Along each side of a site vehicle, the floor tray's edge and the wheel arches need a strong visible border. Sizes are from mid-length (x) and above the floor (z); both ends are alike.

- It lies against the frame's flat side: the tray's edge at z 80 to 83, out to x ±560; posts 50 mm wide at x ±535, from z 83 up; posts 50 mm wide at x ±900, from z 175 up.
- A door between x ±508 ends at z 107.
- Body panels outside the door end at z 227.
- Wheels 250 mm in diameter stand at x ±770, well inboard.
- A range sensor, 64 mm wide and 24 mm high, is stuck on at x ±654 with its top at z 225. Its 4 mm lead leaves backwards at z 213.
- Lashing eyes are welded on near x ±838.
- 80 a year.

One flat strip has to follow the tray, pass under the door and step up over both wheels. Laser-cut S235 plate of 3 mm gives that outline in one piece and welds to tray, posts and lashing eyes.

Under the door the strip runs from z 80 to 104. That leaves 3 mm below the door and stands the plate on edge along the tray, where it is stiffest.

At x 545 to 600 the lower edge climbs to z 175. From there a band 50 mm high crosses the arch. It covers part of the wheel and reaches past the outer post, so both posts hold it. The top edge at z 225 leaves 2 mm to the panels.

A 12 mm hole behind each sensor passes its lead. The outline is symmetrical, so the same piece fits both sides of the vehicle.

The part in build123d (millimetres):

```python
"""Sill. The white edge under the door and over both wheel arches, flat in x and y."""

from build123d import *

CUT = Mode.SUBTRACT
PITCH = {3: 0.5, 4: 0.7, 5: 0.8, 6: 1, 8: 1.25, 10: 1.5, 12: 1.75}  # ISO metric coarse
TRAY_Z = 80
SILL_T = 3
SILL_TOP = 225
ARCH_Z = 175
DOOR_X = 508
DOOR_Z = 107
RANGER_X = 654
RANGER_LEAD = 213


def turned(profile):
    """A body of revolution about z from (diameter, z) or (diameter, z, chamfer) corners."""
    corners, points = [Vector(p[0] / 2, p[1]) for p in profile], []
    for k, (p, here) in enumerate(zip(profile, corners)):
        beside = (corners[k - 1], corners[(k + 1) % len(corners)])
        points += [here + (other - here).normalized() * p[2] for other in beside] if len(p) > 2 else [here]
    with BuildPart(mode=Mode.PRIVATE) as body:
        with BuildSketch(Plane.XZ):
            with BuildLine():
                Polyline(*points, close=True)
            make_face()
        revolve(axis=Axis.Z)
    return body.part


def outline(points):
    """A face from (x, y) or (x, y, corner radius) corners."""
    with BuildSketch(mode=Mode.PRIVATE) as shape:
        with BuildLine():
            Polyline(*[p[:2] for p in points], close=True)
        make_face()
        for p in points:
            if len(p) > 2:
                fillet(shape.vertices().sort_by_distance((p[0], p[1], 0))[0], p[2])
    face = shape.face()
    return face if face.normal_at().Z > 0 else -face


def prism(points, plane, start, end):
    """An outline on a plane, drawn out along its normal."""
    return Solid.extrude(plane.offset(start) * outline(points), plane.z_dir * (end - start))


def holes(places, d, deep, tapped=False):
    """Holes into the piece being built, down the -z of each place. A blind tapped hole runs on at its core size under the thread."""
    profile = [(0, 0), (d, 0), (d, -deep), (0, -deep)]
    if tapped:
        core, end = round(d - PITCH[d] + 0.01, 1), -deep - 2 * PITCH[d]
        profile[3:] = [(core, -deep), (core, end), (0, end - 0.3 * core)]
    with Locations(*places):
        add(turned(profile), mode=CUT)


half = [(545, TRAY_Z), (600, ARCH_Z), (985, ARCH_Z), (915, SILL_TOP), (DOOR_X + 3, SILL_TOP), (DOOR_X + 3, DOOR_Z - 3)]
with BuildPart() as sill:
    add(prism(half + [(-x, z) for x, z in reversed(half)], Plane.XY, 0, SILL_T))
    holes([Pos(way * RANGER_X, RANGER_LEAD, SILL_T) for way in (-1, 1)], 12, SILL_T)

result = sill.part
```
